On each end of a reducer's crankshaft a washer fills the 2 mm between a taper bearing's inner ring and an eccentric of 52 mm diameter, set 2.5 mm off the journal's axis; 3,600 are needed a year. It turns with the 30 mm journal, which has a 0.5 mm radius at its foot, passes the bearing's thrust to the eccentric, and keeps a roller cage of 55 mm bore from wandering off that eccentric. Round the bearing is a fixed 62 mm bore, whose face is level with the washer's outer side.

The cage rubs on one face and the bearing presses on the other, so the washer is 100Cr6, hardened, with both faces ground to 2 mm. It is turned from tube, which leaves little to cut away.

The outside diameter is a compromise. The cage sits 2.5 mm off centre, so on one side its bore comes within 25 mm of the axis; a 60 mm washer overlaps it there by 5 mm, enough to guide it. A washer much over 62 mm would reach the fixed face beside the bearing and rub.

The bore is 30.2 mm, an easy slide over the journal, since the bearing clamps the washer and nothing needs it centred closely. One edge of the bore has a 0.5 mm chamfer to clear the radius at the journal's foot. That side goes against the eccentric.

CAD program (CadQuery, mm):

```python
"""Crank washer."""

import cadquery as cq

BREAK = 0.5  # usual chamfer of a turned edge
WASHER_D, WASHER_T, WASHER_PLAY = 60, 2, 0.2
CRANK_BEARING = dict(bore=30, od=62, width=25, cone=25, cup=19.5, roller=7.5, rollers=16, angle=14, lean=12)  # 33206

washer = (
    cq.Workplane("XY")
    .circle(WASHER_D / 2)
    .circle((CRANK_BEARING["bore"] + WASHER_PLAY) / 2)
    .extrude(WASHER_T)
    .faces(">Z")
    .edges(cq.selectors.RadiusNthSelector(0))
    .chamfer(BREAK)
)

result = washer
```
